Design the arm through which two closing springs turn the crankshaft of a prosthetic hand.

Datum is the shaft's axis and the shoulder that the arm seats on. The shaft ends in a square, 6.215 mm across flats and 4.56 mm long, tapped M4 in its end. One corner of the square is cut off, 3.3 mm from the axis. Call that corner 45°, and count anticlockwise as seen from the shaft's end. The springs' pin, 5.03 mm in diameter where the arm holds it, must stand 8.5 mm from the axis at 94°, and is pressed in from the outer side.

The springs push on the pin with up to 188 N, 10 mm out from the shoulder, and turn the shaft with up to 1.2 N m. The load's direction turns through almost 100° on the arm at every grip, so any slack on the square would soon grow. The springs' seat, 19 mm across, begins 10.5 mm from the pin and sweeps past the arm. Quantity: 1,500 a year.

A small lever with a hard-worked square hole wants steel. I laser cut it from 4.76 mm 42CrMo4, bought tempered, then ream the pin's hole, broach the square and nickel plate it.

The arm is 0.2 mm thicker than the square is long. A screw and washer in the shaft's end therefore bear on the arm, not on the shaft, and draw it hard against the shoulder. That clamp resists the tipping load, so the square has only to turn. The cut corner lets the arm on in one position, and in one other if it is turned over, with the pin at -4°. So the pin is pressed in before the arm goes on, from the face where its hole has a lead-in. On an arm turned over it would point into the hand, away from the springs. That fixes the pin's angle.

The hub has a radius of 6.5 mm and the pin's eye 4.75 mm, small enough for the springs' seat to sweep past. The force acts 7.7 mm from the arm's middle. Through the pin's hole 4.5 mm of metal remains, so bending there is at most 188 × 7.7 / 17 = 85 MPa.

The part in CadQuery (millimetres):

```python
"""Spring arm. All but 0.2 mm of its thickness sits on a tight square. Screw and washer draw it against the crankshaft's shoulder."""

import math
import cadquery as cq

LEAD = 0.3
LEVER_T = 4.76
SMALL_HUB_R = 6.5
LINK_EYE_R = 4.75
SPRING_ARM, SPRING_SPREAD = 8.5, 94
SQUARE = 6.2
SQUARE_KEY = 3.3
POST_D = 5


def polar(radius, angle, centre=(0, 0)):
    return (
        centre[0] + radius * math.cos(math.radians(angle)),
        centre[1] + radius * math.sin(math.radians(angle)),
    )


def keyed_square(flats):
    """Its corners. The one that is cut off lets the arm on in one position only, unless it is turned over."""
    half = flats / 2
    cut = (SQUARE_KEY + (flats - SQUARE) / 2) * math.sqrt(2) - half
    return [(half, cut), (cut, half), (-half, half), (-half, -half), (half, -half)]


foot = polar(SPRING_ARM, SPRING_SPREAD)

# The straight sides touch both discs at this angle from the arm's centre line
touch = math.degrees(math.acos((SMALL_HUB_R - LINK_EYE_R) / SPRING_ARM))
right, left = SPRING_SPREAD - touch, SPRING_SPREAD + touch

result = (
    cq.Workplane("XY")
    .moveTo(*polar(SMALL_HUB_R, right))
    .lineTo(*polar(LINK_EYE_R, right, foot))
    .threePointArc(polar(LINK_EYE_R, SPRING_SPREAD, foot), polar(LINK_EYE_R, left, foot))
    .lineTo(*polar(SMALL_HUB_R, left))
    .threePointArc(polar(SMALL_HUB_R, SPRING_SPREAD + 180), polar(SMALL_HUB_R, right))
    .close()
    .extrude(LEVER_T)
)

result = (
    result.faces(">Z")
    .workplane(origin=(0, 0, 0))
    .polyline(keyed_square(SQUARE))
    .close()
    .cutThruAll()
)

# Holes with a lead-in: the post's from the top, the square's from the bottom
result = (
    result.faces(">Z")
    .workplane(origin=(0, 0, 0))
    .pushPoints([foot])
    .cskHole(POST_D, POST_D + 2 * LEAD, 90)
    .faces("<Z")
    .workplane(origin=(0, 0, 0))
    .cskHole(SQUARE - 0.2, SQUARE + 2 * LEAD, 90)
)
```
